This link of a six-axis arm turns on the waist reducer and carries the upper arm, 132 mm wide, between two cheeks. Measured from the waist axis and the reducer's output face (76 mm across, twelve M4 on a 57 mm circle, one 4 mm dowel), the upper arm's axis lies 100 mm out and 159 mm up. Its reducer (86 mm spigot, 107 mm flange, ten M5 on a 96 mm circle) seats 88 mm to one side of the middle, and a hollow trunnion (66 mm spigot, four M4 on a 76 mm circle) seats 96 mm to the other. A 60 mm square motor, 114 mm long, lies across the link, 120 mm from that axis, back and down at 37.5°, with its plate on the 88 mm face. The drive gives 176 N m at its peak, and a 12 mm stop pin, 42 mm from the axis on the trunnion's side, takes 7.7 kN about 10 mm beyond the cheek's inner face. Under the turntable sit a lip seal, 90 × 100 × 4 mm, and the waist's stop dog (8 mm thick, two M4), which takes 2.9 kN. Forty a year.

Two cheeks, a turntable and a hollow body for the motor make a shape that is mostly air. I cast it in A356 in sand, with a core, 8 mm walls and 1° of draft, have it hardened to T6, then mill the seats and paint it.

The cheeks stand 136 mm apart, which leaves 2 mm on each side of the upper arm. They are 20 mm thick at the reducer. On the other side a boss makes the wall 28 mm, so the stop pin sits 27.5 mm deep: 7.7 kN over 12 × 27.5 mm is 23.3 MPa on average. But the load acts 23.5 mm from the middle of that seat, which makes 23.3 × (1 + 6 × 23.5 / 27.5) = 143 MPa at the inner edge. A356 yields at about 85 MPa as cast and 165 MPa in T6, so the casting must not be used without that temper.

The turntable is 174 mm across, with 7 mm under the twelve screw heads. The top is open so that a driver reaches them. Both cheeks have a 66 mm square window, and the motor goes in through the one on the reducer's side.

The thick bosses are fed through thinner walls, so the foundry has to place risers or chills there before the first pour.

CAD program (FreeCAD, mm):

```python
"""Shoulder. Z runs up the waist axis from the underside of the arm's base, so the waist reducer's output face lies at 191.
X points to the upper arm's axis, and the upper arm's reducer is on the +Y side."""

import math
import FreeCAD as App
import Part
from FreeCAD import Vector


def polar(radius, angle, centre=(0, 0)):
    return centre[0] + radius * math.cos(math.radians(angle)), centre[1] + radius * math.sin(math.radians(angle))


def bolt_circle(diameter, number, start=0, centre=(0, 0)):
    return [polar(diameter / 2, start + 360 * k / number, centre) for k in range(number)]


def grid(xs, ys):
    return [(x, y) for x in xs for y in ys]


def pair(half, middle=0):
    return middle - half, middle + half


def moved(points, to=(0, 0), turn=0):
    return [polar(y, turn + 90, polar(x, turn, to)) for x, y in points]


ORIGIN = (0, 0)
SIDES = (1, -1)
PITCH = {3: 0.5, 4: 0.7, 5: 0.8, 6: 1, 8: 1.25}
CLEAR = {3: 3.4, 4: 4.5, 5: 5.5, 6: 6.6, 8: 9}
SINK = {3: 6.2, 4: 7.8, 5: 9.5, 6: 11, 8: 14}
LEAD_IN = 0.5
DRAFT, STOCK, RUN_OUT = 1, 2.5, 8  # degrees; machining stock; how far a cored room runs past a machined face
J2_OUT = 100
J2_UP = 350
J2_AT = (J2_OUT, J2_UP)
MOTOR_EARS = grid(pair(8), pair(38))
J1_UNIT = {"face": 21, "bore": 29, "shaft": 35, "output": 76, "out_holes": bolt_circle(57, 12), "out_screw": 4,
           "dowel": 4, "dowel_at": polar(28.5, 15)}
J2_UNIT = {"holes": bolt_circle(96, 10), "screw": 5, "body": 86}
OUTPUT_PILOT = 2
J1_SEAL_BORE = 100
ZERO_PIN = 3
ZERO_HOLES = {"J1": (80.5, 0), "J2": polar(46, 255)}
J2_STOP = {"radius": 42, "angle": 37.5, "pin": 12}  # the pin's place and size
DOG_RADII = (60, 74)
DOG_ARC = 17
DOG_THICK = 8
DOG_SCREWS = [polar(67, a) for a in pair(11)]
J2_CENTRES = 120
SLIDING = 0.02
J1_SEAT = 170
TURNTABLE, TURNTABLE_Z = 174, (185, 204)
SHOULDER_HALF, SHOULDER_FACE, WALL = 68, 88, 8
SHOULDER_SIDE = [(-70, 200), (-70, 283), (-49, 300), (-22, 316), (0, 323), (34, 324), (54, 312), (54, 200)]
SHOULDER_FACET, FACET_SCREW_Z, TURNTABLE_SCREW = [(-70, 39), (-48, SHOULDER_HALF)], 262, (-34, -73.5)
CHEEK_SLOPE, CHEEK_MOTOR_R, CHEEK_J2_R, CHEEK_WAIST_R = 37.5, 55, 57, 70
J2_MOTOR = polar(-J2_CENTRES, CHEEK_SLOPE, J2_AT)
CHEEK_FRAME = App.Placement(Vector(*J2_MOTOR, 0), App.Rotation(Vector(0, 0, 1), CHEEK_SLOPE))
CHEEK_SCREWS = grid([0], pair(49.5)) + grid([70], pair(36.5))  # the J2 unit's flange fills its lobe, so the upper pair stands at the waist
LID_SEAT, LID_HALF, LID_SCREWS = 302, 60, grid((-32, 42), pair(52))
SHOULDER_FLOOR, J2_WINDOW = 198, 66
HOOD_HOLES, HOOD_SCREW = grid([-42], (216, 240)), (0, 266)
CLIP_REACH = 13
SHOULDER_CLIP = (62, 0)
SHOULDER_TAB = (48, -10)
TRUNNION_PILOT = 66
TRUNNION_SCREWS = bolt_circle(76, 4, 45)
TRUNNION_SEAT = 96
TRUNNION_BOSS = 105
AXES = {"x": Vector(1, 0, 0), "y": Vector(0, 1, 0), "z": Vector(0, 0, 1)}
TURNS = {"x": App.Rotation(Vector(1, 1, 1), 120), "y": App.Rotation(Vector(1, 0, 0), 90), "z": App.Rotation()}


def level(axis, at):
    """The frame of a face across the axis: profiles are drawn in XY and placed with it."""
    return App.Placement(AXES[axis] * at, TURNS[axis])


def arc(radius, start, end, centre=ORIGIN):
    return [Vector(*polar(radius, a, centre), 0) for a in (start, (start + end) / 2, end)]


def closed(corners):
    """A wire round the corners, each a single point or the three points of an arc, with lines across the gaps."""
    edges = []
    for corner, following in zip(corners, corners[1:] + corners[:1]):
        if len(corner) == 3:
            edges.append(Part.Arc(*corner).toShape())
        if corner[-1].distanceToPoint(following[0]) > 1e-6:
            edges.append(Part.makeLine(corner[-1], following[0]))
    return Part.Wire(edges)


def outline(points, inset=0):
    """A convex polygon, drawn in by inset; a third number on a point is that corner's own radius."""
    places = [Vector(p[0], p[1], 0) for p in points]
    corners = []
    for k, (x, y, *own) in enumerate(points):
        before = (places[k] - places[k - 1]).normalize()
        after = (places[(k + 1) % len(places)] - places[k]).normalize()
        inward = (after - before) * (1 / before.cross(after).Length)
        corner = places[k] + inward * inset
        if own:
            radius = own[0] - inset
            reach = radius * math.tan(before.getAngle(after) / 2)
            middle = corner + inward * (radius * (1 - 1 / inward.Length))
            corners.append([corner - before * reach, middle, corner + after * reach])
        else:
            corners.append([corner])
    return closed(corners)


def centred(width, height, radius, at=ORIGIN):
    (x0, x1), (y0, y1) = pair(width / 2, at[0]), pair(height / 2, at[1])
    return outline([(x0, y0, radius), (x1, y0, radius), (x1, y1, radius), (x0, y1, radius)])


def pad(wire, axis, start, end):
    face = Part.Face(wire)
    face.Placement = level(axis, start)
    return face.extrude(AXES[axis] * (end - start))


def holes(diameter, points, axis, start, end):
    frame = level(axis, start)
    return Part.makeCompound([Part.makeCylinder(diameter / 2, abs(end - start), frame.multVec(Vector(x, y, 0)), AXES[axis] * (end - start))
                              for x, y in points])


def tapped(size, points, axis, face, reach):
    """Blind threads for screws that enter by reach (its sign is the way in), drilled four pitches deeper."""
    return holes(size, points, axis, face, face + reach + math.copysign(4 * PITCH[size], reach))


def seat_bore(diameter, point, axis, mouth, end):
    """A bore with its lead-in chamfer."""
    way = AXES[axis] * math.copysign(1, end - mouth)
    base = level(axis, mouth).multVec(Vector(*point, 0))
    lead_in = Part.makeCone(diameter / 2 + LEAD_IN, diameter / 2, LEAD_IN, base, way)
    return lead_in.fuse(Part.makeCylinder(diameter / 2, abs(end - mouth) - LEAD_IN, base + way * LEAD_IN, way))


def blend(sections, axis):
    for at, wire in sections:
        wire.Placement = level(axis, at) * wire.Placement
    return Part.makeLoft([wire for at, wire in sections], True, True)


def drawn_in(length):
    """How far the draft draws a profile in over a length."""
    return length * math.tan(math.radians(DRAFT))


def dog(play=0):
    low = TURNTABLE_Z[0]
    start, end = pair(DOG_ARC + play)
    sector = closed([arc(DOG_RADII[0] - play, end, start), arc(DOG_RADII[1] + play, start, end)])
    solid = pad(sector, "z", low, low + DOG_THICK)
    return solid.makeFillet(3.5, [e for e in solid.Edges if e.BoundBox.ZLength > DOG_THICK / 2])


def on_cheek(points):
    return moved(points, J2_MOTOR, CHEEK_SLOPE)


def cheek_outline(inset=0):
    """The shoulder's cheek: a lobe round the motor, a lobe round J2 and a hollow waist."""
    span, near, far = J2_CENTRES, CHEEK_MOTOR_R + CHEEK_WAIST_R, CHEEK_J2_R + CHEEK_WAIST_R
    x = (span ** 2 + near ** 2 - far ** 2) / (2 * span)
    a = polar(CHEEK_MOTOR_R - inset, math.degrees(math.acos(x / near)))
    b = polar(CHEEK_J2_R - inset, math.degrees(math.acos((x - span) / far)), (span, 0))
    waist = math.sqrt(near ** 2 - x ** 2) - CHEEK_WAIST_R - inset
    arcs = [(a, (inset - CHEEK_MOTOR_R, 0), (a[0], -a[1])),
            ((a[0], -a[1]), (x, -waist), (b[0], -b[1])),
            ((b[0], -b[1]), (span + CHEEK_J2_R - inset, 0), b),
            (b, (x, waist), a)]
    wire = closed([[Vector(*p, 0) for p in points] for points in arcs])
    wire.Placement = CHEEK_FRAME
    return wire


def shoulder_hood(inset=0):
    (x0, y0), (x1, y1) = SHOULDER_FACET
    half = SHOULDER_HALF - inset
    side = [(x, z, 14) if z > TURNTABLE_Z[1] else (x, z - inset) for x, z in SHOULDER_SIDE]
    # tapers both ways from the mould's parting, which lies at 0
    hood = blend([(y, outline(side, inset + drawn_in(abs(y)))) for y in (-half, 0, half)], "y")
    for way in SIDES:
        corners = [(2 * x0 - x1, 2 * y0 - y1), (2 * x1 - x0, 2 * y1 - y0), (2 * x0 - x1, 2 * y1 - y0)]
        hood = hood.cut(pad(outline([(x + 1.3 * inset, way * y) for x, y in corners]), "z", 0, J2_UP))
    return hood


def facet_screws():
    (x0, y0), (x1, y1) = SHOULDER_FACET
    return [Part.makeCylinder(2, WALL + 2, Vector((x0 + x1) / 2, way * (y0 + y1) / 2, FACET_SCREW_Z), Vector(y1 - y0, way * (x0 - x1), 0))
            for way in SIDES]


def trunnion_boss(inset=0):
    """With a pad for the loom's clip"""
    radius, corner, hollow = TRUNNION_BOSS / 2, 3, 8.5
    left, low, high = SHOULDER_CLIP[0] - 6, -4, CLIP_REACH + 7
    below, above = low - hollow, high + hollow
    x_below, x_above = (J2_CENTRES - math.sqrt((radius + hollow) ** 2 - y ** 2) for y in (below, above))
    a_below = math.degrees(math.atan2(-below, J2_CENTRES - x_below))
    a_above = math.degrees(math.atan2(-above, J2_CENTRES - x_above))
    wire = closed([
        arc(radius - inset, a_below - 180, a_above + 180, (J2_CENTRES, 0)),
        arc(hollow + inset, a_above, -90, (x_above, above)),
        arc(corner - inset, 90, 180, (left + corner, high - corner)),
        arc(corner - inset, 180, 270, (left + corner, low + corner)),
        arc(hollow + inset, 90, a_below, (x_below, below)),
    ])
    wire.Placement = CHEEK_FRAME
    return wire


def shoulder_body():
    low, high = TURNTABLE_Z
    turntable = Part.makeCylinder(TURNTABLE / 2, high + 2 - low, Vector(0, 0, low))
    turntable = turntable.common(pad(outline([(-90, low), (90, low), (90, high), (0, high + 1.6), (-90, high)]), "x", -90, 90))
    body = turntable.fuse(shoulder_hood())
    for side in SIDES:
        body = body.fuse(blend([(side * y, cheek_outline(inset)) for y, inset in ((SHOULDER_HALF, -0.4), (SHOULDER_FACE, 0))], "y"))
    rise = TRUNNION_SEAT - SHOULDER_FACE
    body = body.fuse(blend([(-SHOULDER_FACE, trunnion_boss()), (-TRUNNION_SEAT, trunnion_boss(drawn_in(rise)))], "y"))
    return body.removeSplitter()


def shoulder_room():
    core = shoulder_hood(WALL)
    for x, y in LID_SCREWS:  # bosses
        core = core.cut(pad(centred(32, 20, 4, (x + math.copysign(11, x), y + math.copysign(4, y))), "z", LID_SEAT - 11, LID_SEAT + STOCK))
    top = LID_SEAT + STOCK
    core = core.fuse(Part.makeBox(120, 2 * LID_HALF, J2_UP - 15 - top, Vector(-60, -LID_HALF, top)))
    core = core.fuse(Part.makeCylinder(35, 20 + STOCK, Vector(0, 0, LID_SEAT - 20)))  # lets the driver reach the J1 screws
    core = core.fuse(pad(centred(J2_WINDOW, J2_WINDOW, 8, J2_MOTOR), "y", *pair(SHOULDER_FACE + RUN_OUT)))
    core = core.fuse(holes(TRUNNION_PILOT - 2 * STOCK, [J2_AT], "y", 0, -TRUNNION_SEAT - RUN_OUT).Solids[0])
    return core.removeSplitter()


face, unit, (low, high), boss = J1_SEAT + J1_UNIT["face"], J1_UNIT, TURNTABLE_Z, -TRUNNION_SEAT
cuts = [
    shoulder_room(),
    Part.makeBox(180, 2 * LID_HALF, J2_UP - LID_SEAT, Vector(-90, -LID_HALF, LID_SEAT)),
    holes(4, LID_SCREWS, "z", LID_SEAT, LID_SEAT - 11),
]
for side in SIDES:
    cuts.append(tapped(4, on_cheek(CHEEK_SCREWS), "y", side * SHOULDER_FACE, -side * 7))
    cuts.append(tapped(3, HOOD_HOLES, "y", side * SHOULDER_HALF, -side * 4))
cuts += [
    tapped(4, moved(MOTOR_EARS, J2_MOTOR), "y", SHOULDER_FACE, -7),
    seat_bore(J2_UNIT["body"] + 0.02, J2_AT, "y", SHOULDER_FACE, SHOULDER_HALF),
    tapped(J2_UNIT["screw"], moved(J2_UNIT["holes"], J2_AT), "y", SHOULDER_FACE, -10),
    seat_bore(TRUNNION_PILOT, J2_AT, "y", boss, -SHOULDER_HALF),
    tapped(4, moved(TRUNNION_SCREWS, J2_AT, J2_STOP["angle"]) + on_cheek(moved([(0, CLIP_REACH)], SHOULDER_CLIP)), "y", boss, 8),
    tapped(4, on_cheek([SHOULDER_TAB]), "y", -SHOULDER_FACE, 8),
    # The pin slides in with retaining compound, so it strains no wall.
    holes(J2_STOP["pin"] + SLIDING, [polar(J2_STOP["radius"], J2_STOP["angle"], J2_AT)], "y", boss, -SHOULDER_HALF),
    holes(ZERO_PIN + SLIDING, moved([ZERO_HOLES["J2"]], J2_AT), "y", boss, -SHOULDER_HALF),
    holes(ZERO_PIN + SLIDING, [ZERO_HOLES["J1"]], "z", low, high + 2),
    seat_bore(J1_SEAL_BORE, ORIGIN, "z", low, face - OUTPUT_PILOT),
    # The recess that centres the shoulder on the unit's output, and the hole for the output's dowel.
    seat_bore(unit["output"] + SLIDING, ORIGIN, "z", face - OUTPUT_PILOT, face),
    holes(unit["dowel"] + SLIDING, [unit["dowel_at"]], "z", face, high),
    holes(unit["shaft"] + 2, [ORIGIN], "z", face, face + 2),
    holes(unit["bore"] - 2, [ORIGIN], "z", face, high),
    holes(unit["bore"] + 7, [ORIGIN], "z", SHOULDER_FLOOR + 1, high),
    # Counterbored holes for cap screws whose heads bear at the floor.
    holes(SINK[unit["out_screw"]], unit["out_holes"], "z", high, SHOULDER_FLOOR),
    holes(CLEAR[unit["out_screw"]], unit["out_holes"], "z", SHOULDER_FLOOR, face),
    dog(0.05),
    tapped(4, DOG_SCREWS, "z", low + DOG_THICK, 6.5),
    holes(5, [TURNTABLE_SCREW], "z", low, high + 2),
    holes(5, [HOOD_SCREW], "x", SHOULDER_SIDE[0][0], SHOULDER_SIDE[0][0] + WALL + 1),
]
cuts += facet_screws()

shoulder = shoulder_body()
for tool in cuts:
    shoulder = shoulder.cut(tool)

result = shoulder.removeSplitter()
Part.show(result)
```
